A 3.5 inch hard disk needs a carrier that sits on rubber, so that knocks to the computer reach it softened; 150 a year.

The disk is 101.6 mm wide, 147 long, 26.1 high and weighs 0.55 kg. It has two 6-32 threads in each side, 101.6 mm apart and 6.35 mm above its underside. Take the middle between these threads as centre.

Below is a flat steel frame with four fixing points at ±27 mm lengthwise and ±60 mm across. Each gets a rubber grommet with a 7.5 mm neck and a groove for 1 mm sheet, which holds the carrier 2 mm above the frame. The lid's underside is 31.8 mm above the frame, and the frame's raised edges are 74 mm from the centre on one side and 81 on the other.

Each grommet carries about 1.5 N. The grommet screws are fitted from above, with the disk already in the carrier.

The grommets' groove settles the thickness at 1 mm. Galvanised sheet, laser cut and folded, needs no coating, and there is no tooling to pay for.

The fixing points are wider apart than the disk, so the plate has four feet that reach out past its sides. Their screws stay in reach from above with the disk in place. Each foot is 15 mm wide around a 7.5 mm hole.

Four ears, 14 mm wide and 16 mm high, fold up at the disk's threads. They stand 102.2 mm apart inside, 0.3 mm clear of the disk on each side, so it drops in and the screws then draw the ears against it. Their holes are 4 mm, 8.35 mm above the tray's underside, which holds the disk 1 mm off the plate.

Grommet, tray and disk stack to 2 + 2 + 26.1 = 30.1 mm, 1.7 mm under the lid. The plate has a 70 x 50 mm window in the middle.

CAD program (OpenSCAD, mm):

```openscad
// Disk tray.

$fn = 96;

T = 1;  // sheet
R = 1;  // inside radius of every bend
BEND = R + T;
RELIEF = 1;
BAY_W = 102.2;
DISK_SCREWS = [101.6, 6.35];
DRIVE_WINDOW = [70, 50];
WINDOW_R = 5;
TRAY_EAR = [14, 16];
TRAY_FOOT_W = 15;
TRAY_FEET = [for (x = [-27, 27], y = [-60, 60]) [x, y]];
GROMMET_D = 7.5;
SIDES = [-1, 1];
eps = 0.01;

foot_hole = GROMMET_D;
screw_hole = 4;

foot_x = TRAY_FEET[3][0];
foot_y = TRAY_FEET[3][1];
pitch = DISK_SCREWS[0];
height = DISK_SCREWS[1];
half = BAY_W / 2 + T;

// Points of a quarter turn about the centre of the bend.
function bend_arc(r) =
    [for (i = [0 : 24]) [-BEND + r * sin(i * 3.75), BEND - r * cos(i * 3.75)]];

// A square bend and its leg. The sheet runs toward +y and turns up at y = 0.
module flange(length, height) {
    inner = bend_arc(R);
    rotate([90, 0, 90])
        linear_extrude(length, center = true)
            polygon(concat(
                [[-BEND - eps, 0]],
                bend_arc(BEND),
                [[0, height], [-T, height]],
                [for (i = [len(inner) - 1 : -1 : 0]) inner[i]],
                [[-BEND - eps, T]]
            ));
}

module sheet() {
    difference() {
        union() {
            square([pitch + TRAY_EAR[0], 2 * (half - BEND - RELIEF)], center = true);
            for (e = SIDES) {
                translate([e * pitch / 2, 0])
                    square([TRAY_EAR[0], 2 * (half - BEND)], center = true);
                hull()
                    for (s = SIDES)
                        translate([e * foot_x, s * foot_y])
                            circle(d = TRAY_FOOT_W);
            }
        }
        offset(r = WINDOW_R)
            square([DRIVE_WINDOW[0] - 2 * WINDOW_R, DRIVE_WINDOW[1] - 2 * WINDOW_R], center = true);
        for (p = TRAY_FEET)
            translate(p)
                circle(d = foot_hole);
    }
}

module tray() {
    difference() {
        union() {
            linear_extrude(T)
                sheet();
            for (e = SIDES) {
                translate([e * pitch / 2, half, 0])
                    flange(TRAY_EAR[0], TRAY_EAR[1]);
                translate([e * pitch / 2, -half, 0])
                    mirror([0, 1, 0])
                        flange(TRAY_EAR[0], TRAY_EAR[1]);
            }
        }
        for (e = SIDES)
            translate([e * pitch / 2, 0, BEND + height])
                rotate([90, 0, 0])
                    cylinder(d = screw_hole, h = 2 * (half + eps), center = true);
    }
}

tray();
```
